Where an arm tube is clamped to a robot's elbow nothing turns, but the clamp and its screws must be covered against splashes and still be reachable for service. The two faces beside the clamp are 12 mm apart and 116 mm across; the clamp stands midway between them, 113.6 mm across and 9.6 mm wide, which leaves a slot of 1.2 mm on each side. The yearly need is 10,000, and a fitter puts the part on and takes it off by hand after the joint is closed.

Both sides are at rest, so the same static seal serves on each. I mould a ring in NBR, 12 mm wide, with an inward bead 1.5 mm wide along either edge. Each bead is pressed into its 1.2 mm slot, squeezed by 0.3 mm between clamp and face, and also keeps the ring from creeping sideways.

The bore between the beads is 112.6 mm, 1 mm smaller than the clamp, so that it stays tight. To pass the 116 mm faces the beads stretch from 110.6 mm, about 5%, which is easy by hand. The ring is endless, so the fitter hangs it on the tube (110 mm across at the upper arm, 85 mm at the forearm) before the joint is closed, then rolls it over the clamp. For service it is rolled back onto the tube; a worn ring is cut off, and a new one goes on with the joint open. The outside is moulded at 116.8 mm, with 0.6 mm radii at the edges; stretched over the clamp it measures about 117.8 mm, 0.9 mm proud all round. The part is symmetrical, so it can't be fitted the wrong way round.

The part in build123d (millimetres):

```python
"""Elbow fixed band."""

from dataclasses import dataclass, replace
from functools import cache
from math import cos, radians, sin, tan
from build123d import *

SHOULDER_HEIGHT = 180.7
UPPER_ARM = 612.7
FOREARM = 571.55
WRIST_SIDEWAYS = 174.15  # axis 1 to axis 5
WRIST_DROP = 119.85  # axis 4 to axis 6
POSE = (-36.5, -33.5, 69, -47, 52, -20)  # degrees from the upright home position
RIM_SLOPE, TOP_SLOPE = 18, 5  # housing rim and cap top, both high at the port side
CAP_RECESS = 6.5
FLANK = 30  # of the coupling's teeth and of the clamp's vee
CLAMP_SPLIT, CLAMP_CLEAR = 3, 0.4
CLAMP_WINDOW, CLAMP_WINDOW_R = 3, 4  # outside each screw's head
BAND_DEPTH = 1.2
SLIDE_RING = 1
BAND_GRIP, BAND_BEAD, BAND_SQUEEZE = 0.5, 1.5, 0.4  # the band is so much wider than its room between port and slide ring
SLIDE_RIM = 0.4
SLIDE_GRIP = 0.2
RUN = 0.1
GEAR_FACE = 1  # the output ring's face lies so far inside the housing
BEARING_WIDTH = 7
SEAL_WIDTH = 4
WAVE_SPRING = 1
BRAKE_SPRING = 1.5
PLATE = 4
PLATE_SPIGOT = 2
PLATE_LIP = 1.5
STAR, SHIM, LINING = 2, 1, 0.5  # brake star, drive washers and their linings
STANDOFF = 18
METRIC = {2: (0.4, 2.4, 3.8, 1.5, 4.3), 2.5: (0.45, 2.9, 4.5, 2, 5), 3: (0.5, 3.4, 5.5, 2.5, 6), 4: (0.7, 4.5, 7, 3, 7.5), 5: (0.8, 5.5, 8.5, 4, 9), 6: (1, 6.6, 10, 5, 11)}


@dataclass(frozen=True)
class Joint:
    """One size of joint module. Its pieces share a frame: z runs from the housing's output face toward the cap, x toward the side port."""

    name: str
    r: float  # housing
    wall: float
    out: float  # output face to the port's axis
    port: float  # joint axis to the port's face
    band: float  # gap between two housings, which clamp and band fill
    rim: float  # middle of the slanted rim, above the port's axis
    top: float  # middle of the cap, above the port's axis
    cap_edge: float
    cap_crown: float
    cap_screws: tuple  # degrees from the port
    ridge_r: float  # coupling
    ridge: float  # half the vee's width at the ridge
    neck_r: float
    bore_r: float
    tooth: float
    screw: float  # thread of gear, flange and clamp screws
    clamp_screw_r: float
    clamp_seat: float
    seat_fillet: float  # round the screw head's seat; no radius cutter reaches past the large ring, whose seats stay as drilled
    clamp_torque: float  # N m, for 5.5, 3.5 and 2 kN: the coupling stays shut under peak torque and peak moment together
    lengths: tuple  # gear, flange and clamp screws
    pitch_r: float  # strain wave unit
    race_r: float  # 2.5 of steel or more lie between the raceway and both the teeth and the holes
    skin: float  # the flexspline's wall and diaphragm
    gear_r: float
    gear_screw_r: float
    flange_screw_r: float
    pilot_r: float
    roller: float
    gear_front: float
    gear_wall: float  # back of the output ring's front wall
    wave: float  # width of the wave generator
    gear_back: float
    web: float
    journal_r: float  # hollow shaft
    shaft_bore_r: float
    brake_seat_r: float
    shim_r: float
    circlip: float  # DIN 471
    groove_r: float
    brake_force: float  # N; the joints slip at 410 to 530, 185 to 240 and 72 to 93 N m: over their peak, under the gears' momentary limit
    front_seal_r: float
    liner_r: float
    liner_wall: float
    stator_r: float  # motor
    gap_r: float
    stack: float
    overhang: float  # of the windings
    pin_r: float  # where the brake pin stands
    gear_size: int
    rated: float  # N m at the joint
    peak: float
    speed: float  # degrees a second
    bus_amps: float  # passed on to the joints further out
    fuse: float  # slow, in that line; under what the thinnest wire and the smallest plug behind it bear

    clamp_r = property(lambda s: s.r - BAND_DEPTH)
    clamp_width = property(lambda s: s.band - 2 * SLIDE_RING - 0.4)
    cap_screw_r = property(lambda s: s.r - s.wall - 3)
    bearing_r = property(lambda s: s.journal_r + 6)
    wave_seat_r = property(lambda s: s.journal_r + 1)
    rotor_seat_r = property(lambda s: s.journal_r + 1.5)
    land_r = property(lambda s: s.journal_r + 2.5)
    rear_seal_r = property(lambda s: s.land_r + 3.5)
    main_seal_r = property(lambda s: s.race_r + 3)
    o_ring_r = property(lambda s: s.race_r + 2.25)
    flange_ring_r = property(lambda s: s.pilot_r + 2.25)
    channel_r = property(lambda s: s.flange_screw_r - METRIC[s.screw][2] / 2 - 1.25)
    race_z = property(lambda s: (s.gear_front + SEAL_WIDTH + s.hat_z - 1) / 2)
    encoder_seat_r = property(lambda s: s.race_r - 1)
    flat = property(lambda s: s.brake_seat_r - 0.4 * (s.brake_seat_r - s.shaft_bore_r))  # axis to the two flats of the brake seat
    reader_r = property(lambda s: s.brake_seat_r + 4.5)
    disc_r = property(lambda s: s.reader_r + 2.5)
    post_r = property(lambda s: s.stator_r + 3.5)
    board_r = property(lambda s: s.post_r + 3.8)
    head_seat = property(lambda s: GEAR_FACE - s.screw - 0.5)
    front_bearing = property(lambda s: s.gear_wall + 0.5 - BEARING_WIDTH)
    spring_seat = property(lambda s: s.front_bearing - WAVE_SPRING)
    front_seal = property(lambda s: s.spring_seat - SEAL_WIDTH)
    hub_r = property(lambda s: s.journal_r + 3)
    wave_z = property(lambda s: s.gear_wall + 1.5)
    hat_z = property(lambda s: s.gear_back - s.screw)
    web_z = property(lambda s: s.gear_back + s.web)
    stack_z = property(lambda s: s.web_z + 1 + s.overhang)
    plate_z = property(lambda s: s.stack_z + s.stack + s.overhang + 0.5 + PLATE_SPIGOT)
    plate_top = property(lambda s: s.plate_z + PLATE)
    lip_z = property(lambda s: s.plate_top - PLATE_LIP)
    rear_bearing = property(lambda s: s.lip_z - BEARING_WIDTH)
    brake_z = property(lambda s: s.plate_top + 0.3)
    star_z = property(lambda s: s.brake_z + SHIM + LINING)
    circlip_z = property(lambda s: s.star_z + STAR + LINING + 2 * SHIM + BRAKE_SPRING)
    disc_z = property(lambda s: s.circlip_z + s.circlip + 0.5)
    disc_screw_z = property(lambda s: (s.disc_z + s.shaft_end) / 2 + 0.2)
    board_z = property(lambda s: s.plate_top + STANDOFF)
    shaft_end = property(lambda s: s.board_z - 5)

    def rim_z(self, x):
        return self.out + self.rim + x * tan(radians(RIM_SLOPE))

    def cap_seat(self, x):
        return self.out + self.top - self.cap_crown + x * tan(radians(TOP_SLOPE)) - CAP_RECESS

    def boss_top(self, x):
        return self.rim_z(x) - 1.5


LARGE = Joint(
    "Large", r=75, wall=4, out=81, port=81, band=14, rim=56, top=88, cap_edge=4, cap_crown=2, cap_screws=(30, 90, 150, 210, 270, 330),
    ridge_r=63, ridge=3, neck_r=59.5, bore_r=54, tooth=2, screw=5, clamp_screw_r=68, clamp_seat=10, seat_fillet=0, clamp_torque=5.5, lengths=(40, 12, 20),
    pitch_r=40.5, race_r=52, skin=0.3, gear_r=70.5, gear_screw_r=64.5, flange_screw_r=45, pilot_r=30, roller=8, gear_front=7, gear_wall=10, wave=12, gear_back=38, web=10,
    journal_r=17.5, shaft_bore_r=13.5, brake_seat_r=16, shim_r=22.5, circlip=1.5, groove_r=15.15, brake_force=300, front_seal_r=21, liner_r=12.5, liner_wall=1.5,
    stator_r=50, gap_r=31, stack=32, overhang=7, pin_r=32, gear_size=32, rated=137, peak=330, speed=120, bus_amps=6, fuse=8,
)
ELBOW = Joint(
    "Elbow", r=58, wall=3.5, out=62.5, port=62.5, band=12, rim=44, top=68, cap_edge=4, cap_crown=1.5, cap_screws=(45, 135, 225, 315),
    ridge_r=48, ridge=2.5, neck_r=45, bore_r=40.5, tooth=1.6, screw=4, clamp_screw_r=52.3, clamp_seat=7, seat_fillet=0.3, clamp_torque=2.8, lengths=(30, 10, 16),
    pitch_r=32, race_r=40, skin=0.2, gear_r=54, gear_screw_r=49.5, flange_screw_r=34, pilot_r=23, roller=6, gear_front=6, gear_wall=8, wave=10, gear_back=30, web=7,
    journal_r=12.5, shaft_bore_r=9, brake_seat_r=11, shim_r=15, circlip=1.2, groove_r=10.5, brake_force=200, front_seal_r=16, liner_r=8, liner_wall=1,
    stator_r=38, gap_r=23.5, stack=22, overhang=5, pin_r=26, gear_size=25, rated=67, peak=150, speed=180, bus_amps=3, fuse=5,
)
WRIST = Joint(
    "Wrist", r=45, wall=3, out=59, port=WRIST_DROP - 59 - 11, band=11, rim=34.5, top=56, cap_edge=5, cap_crown=1.2, cap_screws=(60, 180, 300),
    ridge_r=36.5, ridge=2.3, neck_r=34, bore_r=30, tooth=1.4, screw=3, clamp_screw_r=40, clamp_seat=6, seat_fillet=0.3, clamp_torque=1.2, lengths=(25, 8, 12),
    pitch_r=25.5, race_r=31, skin=0.15, gear_r=42, gear_screw_r=38.5, flange_screw_r=24.5, pilot_r=19, roller=4, gear_front=5, gear_wall=7, wave=8, gear_back=25, web=6,
    journal_r=10, shaft_bore_r=8, brake_seat_r=9.5, shim_r=13, circlip=1.2, groove_r=9, brake_force=90, front_seal_r=14, liner_r=7, liner_wall=1,
    stator_r=28, gap_r=18.5, stack=18, overhang=4, pin_r=24, gear_size=20, rated=40, peak=56, speed=180, bus_amps=2, fuse=3,
)
FOREARM_SIDEWAYS = LARGE.port + LARGE.band + LARGE.out - (ELBOW.out + ELBOW.band + ELBOW.port)
WRIST_LONG = replace(WRIST, port=WRIST_SIDEWAYS - FOREARM_SIDEWAYS - WRIST.out - WRIST.band)  # wrist 2: the same module with a longer port
FOOT_HEIGHT = SHOULDER_HEIGHT - LARGE.out - LARGE.band
UPPER_R, UPPER_WALL = 55, 4
FORE_R, FORE_WALL = 42.5, 4
SPIGOT_WALL = 3
LEDGE = 4
LEDGE_WIDTH = 8


@dataclass(frozen=True)
class TubeEnd:
    """The toothed piece bonded into a tube: a collar as wide as the joint, then a flare down to the tube."""

    joint: Joint
    tube_r: float
    tube_wall: float
    collar: float
    flare: float
    blend: float

    shoulder = property(lambda e: e.joint.band / 2)
    tube_z = property(lambda e: e.shoulder + e.collar + e.flare + 4)
    bore_r = property(lambda e: e.tube_r - e.tube_wall - SPIGOT_WALL)
    throat_r = property(lambda e: min(e.bore_r, e.joint.bore_r))
    ledge_r = property(lambda e: e.throat_r - LEDGE_WIDTH)
    ledge_z = property(lambda e: e.tube_z - LEDGE)
    mount = property(lambda e: Pos(LEDGE_WIDTH / 2 - e.throat_r, 0, e.ledge_z) * FLIP)


UPPER_ROOT = TubeEnd(LARGE, UPPER_R, UPPER_WALL, collar=4, flare=6, blend=4)
UPPER_TIP = TubeEnd(ELBOW, UPPER_R, UPPER_WALL, collar=3, flare=5, blend=6)
FORE_ROOT = TubeEnd(ELBOW, FORE_R, FORE_WALL, collar=13, flare=8, blend=6)
FORE_TIP = TubeEnd(WRIST, FORE_R, FORE_WALL, collar=3, flare=5, blend=6)


def polar(r, degrees):
    return r * cos(radians(degrees)), r * sin(radians(degrees))


def section(*corners):
    """A half section to revolve about z. A corner is (r, z), (r, z, chamfer) or (r, z, "R", radius)."""
    with BuildSketch() as sketch:
        with BuildLine():
            Polyline(*[c[:2] for c in corners], close=True)
        make_face()
        for r, z, *edge in corners:
            if edge and edge[-1]:
                (fillet if edge[0] == "R" else chamfer)(sketch.vertices().sort_by_distance((r, z))[0], edge[-1])
    return Plane.XZ * sketch.face()


SIDE = Plane(origin=(0, 0, 0), x_dir=(0, 0, 1), z_dir=(1, 0, 0)).location  # turns z into the port's direction
FLIP = Rot(180, 0, 0)


@cache
def blind_thread(d, depth):
    """A tapped hole along -z, with the drilled hole under it."""
    pitch = METRIC[d][0]
    core, drilled = (d - pitch) / 2, depth + 3 * pitch
    with BuildPart() as hole:
        revolve(section((0, 0), (0, -drilled - 0.6 * core), (core, -drilled), (core, -depth), (d / 2, -depth), (d / 2, 0)))
    return hole.part


def port_place(s):
    """The middle of the coupling at the side port."""
    return Pos(s.port + s.band / 2, 0, s.out) * SIDE


def vee(s, r):
    """Half the width of the two flanges together at radius r."""
    return s.ridge + (s.ridge_r - r) * tan(radians(FLANK))


def clamp_thread(s):
    return s.lengths[2] - s.clamp_seat - CLAMP_SPLIT / 2 + 1.5


def clamp_window(s):
    """The middle of the window's round end, which runs out at the edge of the head's seat."""
    x, y = polar(CLAMP_WINDOW_R, 55)
    return s.clamp_screw_r + METRIC[s.screw][2] / 2 + x, s.clamp_seat + y


def make_clamp(s, tapped):
    """Half a vee clamp. Both screws lie in one half and thread into the other; at their torque the cheeks beside the heads carry about 200 MPa."""
    half, bore, groove = s.clamp_width / 2, s.neck_r + CLAMP_CLEAR, s.ridge_r + CLAMP_CLEAR
    _, clear, _, _, counterbore = METRIC[s.screw]
    head_room = turned(section((0, 0), (counterbore / 2, 0, "R", s.seat_fillet), (counterbore / 2, s.r), (0, s.r)))
    with BuildPart() as clamp:
        revolve(section((bore, -half), (s.clamp_r, -half), (s.clamp_r, half), (bore, half), (bore, vee(s, bore)), (groove, vee(s, groove)), (groove, -vee(s, groove)), (bore, -vee(s, bore))))
        split(bisect_by=Plane.ZX.offset(CLAMP_SPLIT / 2))
        with Locations(*[Pos(x, CLAMP_SPLIT / 2, 0) * Rot(90, 0, 0) for x in (s.clamp_screw_r, -s.clamp_screw_r)]):
            if tapped:
                add(blind_thread(s.screw, clamp_thread(s)), mode=Mode.SUBTRACT)
            else:
                Hole(clear / 2)
        if not tapped:
            with Locations(*[Pos(x, s.clamp_seat, 0) * Rot(-90, 0, turn) for x, turn in ((s.clamp_screw_r, 0), (-s.clamp_screw_r, 180))]):
                add(head_room, mode=Mode.SUBTRACT)
            with BuildSketch():  # takes off the thin skin outside each head, and leaves the cheeks their full depth
                x, y = clamp_window(s)
                for side in (1, -1):
                    SlotCenterPoint((side * x, y + s.screw), (side * x, y), 2 * CLAMP_WINDOW_R)
            extrude(amount=CLAMP_WINDOW / 2, both=True, mode=Mode.SUBTRACT)
    return clamp.part


def band_inside(s, fixed):
    """A bead is squeezed between the clamp and the port's face; where nothing turns, there is one on each side. At a joint, a ledge bears on the slide ring."""
    inner, bead, half = s.clamp_r - BAND_GRIP, s.clamp_r - BAND_BEAD, s.band / 2
    low = [(bead, -half), (bead, BAND_BEAD - half), (inner, BAND_BEAD - half)]
    ledge, edge = half - SLIDE_RING + BAND_SQUEEZE, s.r - SLIDE_RIM - SLIDE_GRIP
    return low + ([(r, -z) for r, z in low[::-1]] if fixed else [(inner, ledge), (edge, ledge), (edge, half - RUN)])


def make_band(s, fixed):
    """50 Shore A, stretched over the clamp. At a joint it is squeezed edgewise, and presses the slide ring on the housing with 60 to 75 N."""
    inside, outer = band_inside(s, fixed), s.r + 0.4
    with BuildPart() as band:
        revolve(section(*inside, (outer, inside[-1][1], "R", 0.6), (outer, inside[0][1], "R", 0.6)))
    return band.part


FOOT_COUPLING = Pos(0, 0, FOOT_HEIGHT + LARGE.band / 2)
BEND_PORTS = (Pos(0, 0, ELBOW.port + ELBOW.band / 2), Pos(ELBOW.port + ELBOW.band / 2, 0, 0) * SIDE)


def turned(sketch):
    with BuildPart() as part:
        revolve(sketch)
    return part.part


@cache
def make_screw(d, length):
    """ISO 4762."""
    _, _, head, key, _ = METRIC[d]
    with BuildPart() as screw:
        revolve(section((0, -length), (d / 2, -length, 0.12 * d), (d / 2, 0), (head / 2, 0), (head / 2, d, 0.1 * d), (0, d)))
        with BuildSketch(Plane.XY.offset(d)):
            RegularPolygon(key / 2, 6, major_radius=False)
        extrude(amount=-0.55 * d, mode=Mode.SUBTRACT)
    return screw.part


SIZES = (LARGE, LARGE, ELBOW, WRIST, WRIST, WRIST)


def frames(q):
    """The frames of the six housings and of their outputs, of the bend and of the tool flange."""
    o1 = FOOT_COUPLING * Pos(0, 0, LARGE.band / 2)
    m1 = o1 * Rot(0, 0, q[0])
    o2 = m1 * port_place(LARGE) * Pos(0, 0, LARGE.band / 2)
    m2 = o2 * Rot(0, 0, q[1])
    m3 = m2 * Pos(UPPER_ARM, 0, LARGE.out - ELBOW.out) * Rot(0, 0, 180)
    o3 = m3 * Rot(0, 0, 180 + q[2])
    bend = o3 * Pos(0, 0, -ELBOW.band - ELBOW.port)
    m4 = bend * Pos(FOREARM, 0, WRIST.out) * Rot(0, 180, 0)
    o4 = m4 * Rot(0, 0, q[3])
    m5 = o4 * Pos(0, 0, -WRIST.band / 2) * port_place(WRIST_LONG).inverse()
    o5 = m5 * Rot(0, 0, q[4])
    m6 = o5 * Pos(0, 0, -WRIST.band / 2) * port_place(WRIST).inverse()
    o6 = m6 * Rot(0, 0, q[5])
    return (m1, m2, m3, m4, m5, m6), (o1, o2, o3, o4, o5, o6), bend, o6 * Pos(0, 0, -WRIST.band) * FLIP


HOUSINGS, OUTPUTS, BEND, TOOL = frames(POSE)
TUBE_COUPLINGS = (HOUSINGS[1] * port_place(LARGE), HOUSINGS[2] * port_place(ELBOW), BEND * BEND_PORTS[1], HOUSINGS[3] * port_place(WRIST))
TUBE_ENDS = (UPPER_ROOT, UPPER_TIP, FORE_ROOT, FORE_TIP)
COUPLINGS = [(s, o * Pos(0, 0, -s.band / 2)) for s, o in zip(SIZES, OUTPUTS)] + [(e.joint, c) for e, c in zip(TUBE_ENDS, TUBE_COUPLINGS)]


def at(*heights):
    return [Pos(0, 0, z) for z in heights or (0,)]


@cache
def coupling(s, fixed):
    """The pieces of one coupling, with their places; the fixed ones are at the tubes' ends."""
    return {
        "clamp half": (make_clamp(s, False), at()),
        "tapped clamp half": (make_clamp(s, True), [Rot(0, 0, 180)]),
        "clamp screw": (make_screw(s.screw, s.lengths[2]), [Pos(x, s.clamp_seat, 0) * Rot(-90, 0, 0) for x in (s.clamp_screw_r, -s.clamp_screw_r)]),
        ("fixed band" if fixed else "seam band"): (make_band(s, fixed), at()),
    }


def coupling_at(k):
    return coupling(COUPLINGS[k][0], k >= len(SIZES))


def couplings_with(s, name):
    return [k for k, (size, _) in enumerate(COUPLINGS) if size == s and name in coupling_at(k)]


result = coupling_at(couplings_with(ELBOW, 'fixed band')[0])['fixed band'][0]
```
